Shaft for a 2,000 rpm servo motor: 108 Nm peak both ways, and 2 kN of steady belt pull at -29. Stations are mm behind the flange face; the drive end points to minus.

- Pulley end: 32 k6, -58 to 0, key 10 x 8 x 50, M12 centre thread.
- Lip seal, 35 mm: 2 to 9.
- Bearings: 35 mm bore, 11 to 32; 30 mm bore, 264 to 280; a circlip outside each, the front one over a 0.4 mm shim.
- Brake hub: 36 mm bore, 32.5 to 88.5, key 10 x 8 x 32, stopped at its rear.
- Rotor core: 45 mm bore, 104 to 240, key 14 x 9 x 125, fitted from the front.
- Feedback hub: 16 mm sliding bore, 291 to 321, key 5 x 5 x 16, clamped by an M6 screw from the rear.
- Core and feedback hub must share one angular line.
- Inside the stator, nothing beyond 55 mm radius. 3,000 a year.

C45 bar is turned, its keyways are milled, and the seats are ground between the shaft's own centres, so they run true to each other. Plain C45 is too soft for the lip seal, which would wear a groove in it: before grinding, the 35 mm seat is induction-hardened under the seal, 2 to 9, to at least 45 HRC, so deep that grinding leaves 0.5 mm or more. The front circlip groove starts at 9.1, where quenching could crack its corners, so it is cut after the hardening, with a CBN tool. Steps fall both ways from one 52 mm collar at 240, which stops the core; every part slides on from its own end. A 44 mm step stops the brake hub.

The core seat is 45.08 mm and the brake seat 36.04 mm, for shrink fits. The tail is 15.98 mm, so the feedback hub slides, and it ends at 320, 1 mm inside the hub, so that the screw clamps the hub and not the shaft.

All four keyways lie in one line, which gives the angular reference. At the inner end of the drive keyway, taken as a 27 mm circle, bending is 26 MPa and torsion 28 MPa. The front circlip groove, 33 mm across, sees 79 Nm / 3,530 mm³ = 22 MPa of bending, which leaves room for its notch effect. Shallow reliefs let the grinding wheel run out. The pulley seat has one too, 31.4 mm across from -2 to 0, for without it the wheel couldn't grind the seat right up to its shoulder; bending in it is 58 Nm / 3,040 mm³ = 19 MPa.

The model, in FreeCAD:

```python
"""Shaft."""

import math

import FreeCAD as App
import Part
from FreeCAD import Vector

PITCH = {3: 0.5, 4: 0.7, 5: 0.8, 6: 1, 8: 1.25, 12: 1.75}  # ISO 261, coarse
TAP_DRILL = {3: 2.5, 4: 3.3, 5: 4.2, 6: 5, 8: 6.8, 12: 10.2}
CAP_Y = 31
SHEET_T = 0.5
SHEETS = 240
STACK_Y, STACK_L = 112, SHEETS * SHEET_T
CORE_BORE_D = 45
RING_W = 8
CORE_Y, CORE_L = STACK_Y - RING_W, STACK_L + 2 * RING_W
FRONT_BEARING, FRONT_BEARING_Y = (35, 80, 21), 11  # 6307
REAR_BEARING, REAR_BEARING_Y = (30, 62, 16), 264  # 6206
FRONT_BEARING_END_Y, REAR_BEARING_END_Y = FRONT_BEARING_Y + FRONT_BEARING[2], REAR_BEARING_Y + REAR_BEARING[2]
CLIP_T, CLIP_GROOVE_W, FRONT_GROOVE_D, REAR_GROOVE_D = 1.5, 1.6, 33, 28.6  # DIN 471
CLIP_SHIM = (35, 45, 0.4)
CAP_T = 7.5
BRAKE_BORE_D = 36
BRAKE_L = 50
BRAKE_Y = CAP_Y + CAP_T
BRAKE_END_Y = BRAKE_Y + BRAKE_L
SHAFT_END_D, SHAFT_END_L, K_FIT, CORE_PRESS, HUB_PRESS, SLIP_FIT, KEY_PRESS = 32, 58, 0.01, 0.08, 0.04, 0.02, 0.02
CENTRE_D, CENTRE_BORE, CENTRE_THREAD = 19, (13, 9.5), (12, 28)
DRIVE_KEY = (10, 8, 50, 5)
DRIVE_KEY_Y = -29
BRAKE_KEY, BRAKE_KEY_Y = (10, 8, 32, 5), 66
CORE_KEY, CORE_KEY_Y = (14, 9, 125, 5.5), CORE_Y + CORE_L / 2
TAIL_KEY, TAIL_KEY_Y = (5, 5, 16, 3), 305
BRAKE_COLLAR_D, CORE_COLLAR_D, CORE_COLLAR_L, REAR_SHOULDER_D = 44, 52, 6, 37
JOURNAL_END_Y, TAIL_SHOULDER_D, TAIL_D, TAIL_Y, TAIL_END_Y, TAIL_THREAD = 284, 22, 16, 291, 320, (6, 16)
RELIEF_W, RELIEF_DEPTH = 2, 0.3  # run-out for the grinding wheel


def section(points):
    """A closed outline. The points are (radius, z)."""
    corners = [Vector(r, 0, z) for r, z in points]
    return Part.Face(Part.makePolygon(corners + corners[:1]))


def ring(bore, outside, low, high):
    """Half section of a ring."""
    a, b = bore / 2, outside / 2
    return section([(a, low), (b, low), (b, high), (a, high)])


def turned(half_section):
    return half_section.revolve(Vector(0, 0, 0), Vector(0, 0, 1), 360)


def drill_depth(size, depth):
    return depth + 3 * PITCH[size]


def drill_point(diameter):
    return diameter / 2 / math.tan(math.radians(70))


def tapped_hole(size, depth):
    """A blind thread that goes down from z = 0, with the tap drill's run-out."""
    core, floor = TAP_DRILL[size] / 2, -drill_depth(size, depth)
    return turned(section([(0, 0), (size / 2, 0), (size / 2, -depth), (core, -depth), (core, floor), (0, floor - drill_point(2 * core))]))


def shaft_steps():
    """Each step from the drive end: diameter, from, to."""
    core_end = CORE_Y + CORE_L
    steps = [(SHAFT_END_D + K_FIT, 0), (FRONT_BEARING[0] + K_FIT, FRONT_BEARING_END_Y + 3), (BRAKE_BORE_D + HUB_PRESS, BRAKE_END_Y), (BRAKE_COLLAR_D, CORE_Y - 2), (CORE_BORE_D + CORE_PRESS, core_end),
             (CORE_COLLAR_D, core_end + CORE_COLLAR_L), (REAR_SHOULDER_D, REAR_BEARING_Y), (REAR_BEARING[0] + K_FIT, JOURNAL_END_Y), (TAIL_SHOULDER_D, TAIL_Y), (TAIL_D - SLIP_FIT, TAIL_END_Y)]
    return [(d, start, end) for (d, end), start in zip(steps, [-SHAFT_END_L] + [end for _, end in steps])]


def shaft_outline():
    """Every step has a lead-in chamfer on the side that parts come from."""
    points, widest = [], max(SHAFT_STEPS)
    for k, (d, start, end) in enumerate(SHAFT_STEPS):
        r, edge = d / 2, 0.4 if k else 1
        rise = r - SHAFT_STEPS[k - 1][0] / 2
        if 0 < rise < 1:  # a small step is all chamfer
            points[-1:] = [(r - rise, start), (r, start + 2 * rise)]
        else:
            points += [(r - edge, start), (r, start + edge)] if start <= widest[1] else [(r, start)]
        points += [(r, end - edge), (r - edge, end)] if start >= widest[1] else [(r, end)]
    return points


SHAFT_STEPS = shaft_steps()
FRONT_CLIP_Y = FRONT_BEARING_Y - CLIP_SHIM[2] - CLIP_T
CLIP_GROOVES = [(FRONT_GROOVE_D, FRONT_CLIP_Y), (REAR_GROOVE_D, REAR_BEARING_END_Y)]  # diameter, from
RELIEFS = [(round(d) - 2 * RELIEF_DEPTH, end - RELIEF_W if end < CORE_Y + CORE_L + 1 else start) for d, start, end in [SHAFT_STEPS[k] for k in (0, 1, 2, 4, 7, 9)]]
KEYWAYS = [(DRIVE_KEY, DRIVE_KEY_Y, SHAFT_END_D), (BRAKE_KEY, BRAKE_KEY_Y, BRAKE_BORE_D), (TAIL_KEY, TAIL_KEY_Y, TAIL_D), (CORE_KEY, CORE_KEY_Y, CORE_BORE_D)]
CENTRE_CONE = [(CENTRE_D / 2, -SHAFT_END_L), (CENTRE_BORE[0] / 2, (CENTRE_D - CENTRE_BORE[0]) / 2 / math.tan(math.radians(30)) - SHAFT_END_L), (CENTRE_BORE[0] / 2, CENTRE_BORE[1] - SHAFT_END_L)]
TAIL_CENTRE_D = 8


def keyway(key, station, diameter):
    """A round-ended slot, from the key's floor outwards along y."""
    y = diameter / 2 - key[3]
    r = (key[0] - KEY_PRESS) / 2  # P9
    low, high = station - key[2] / 2, station + key[2] / 2
    a, b = Vector(r, y, low + r), Vector(r, y, high - r)
    c, d = Vector(-r, y, high - r), Vector(-r, y, low + r)
    outline = Part.Wire([
        Part.LineSegment(a, b).toShape(),
        Part.Arc(b, Vector(0, y, high), c).toShape(),
        Part.LineSegment(c, d).toShape(),
        Part.Arc(d, Vector(0, y, low), a).toShape(),
    ])
    return Part.Face(outline).extrude(Vector(0, key[1], 0))


# Induction-hardened under the seal, 2 to 9, to at least 45 HRC, before the front circlip groove is cut and the seats are ground
shaft = turned(section([(0, -SHAFT_END_L), *shaft_outline(), (0, TAIL_END_Y)]))
for grooves, width in ((CLIP_GROOVES, CLIP_GROOVE_W), (RELIEFS, RELIEF_W)):
    for d, start in grooves:
        shaft = shaft.cut(turned(ring(d, d + 4, start, start + width)))
for key, station, d in KEYWAYS:
    shaft = shaft.cut(keyway(key, station, d))

# Tapped centres at both ends
shaft = shaft.cut(turned(section([(0, -SHAFT_END_L), *CENTRE_CONE, (0, CENTRE_CONE[-1][1])])))
centre_thread = tapped_hole(*CENTRE_THREAD)
centre_thread.Placement = App.Placement(Vector(0, 0, -SHAFT_END_L), App.Rotation(Vector(1, 0, 0), 180))
shaft = shaft.cut(centre_thread)
shaft = shaft.cut(turned(section([(0, TAIL_END_Y), (TAIL_CENTRE_D / 2, TAIL_END_Y), (0, TAIL_END_Y - TAIL_CENTRE_D / 2 / math.tan(math.radians(30)))])))
shaft = shaft.cut(tapped_hole(*TAIL_THREAD).translated(Vector(0, 0, TAIL_END_Y)))

result = shaft.removeSplitter()
Part.show(result)
```
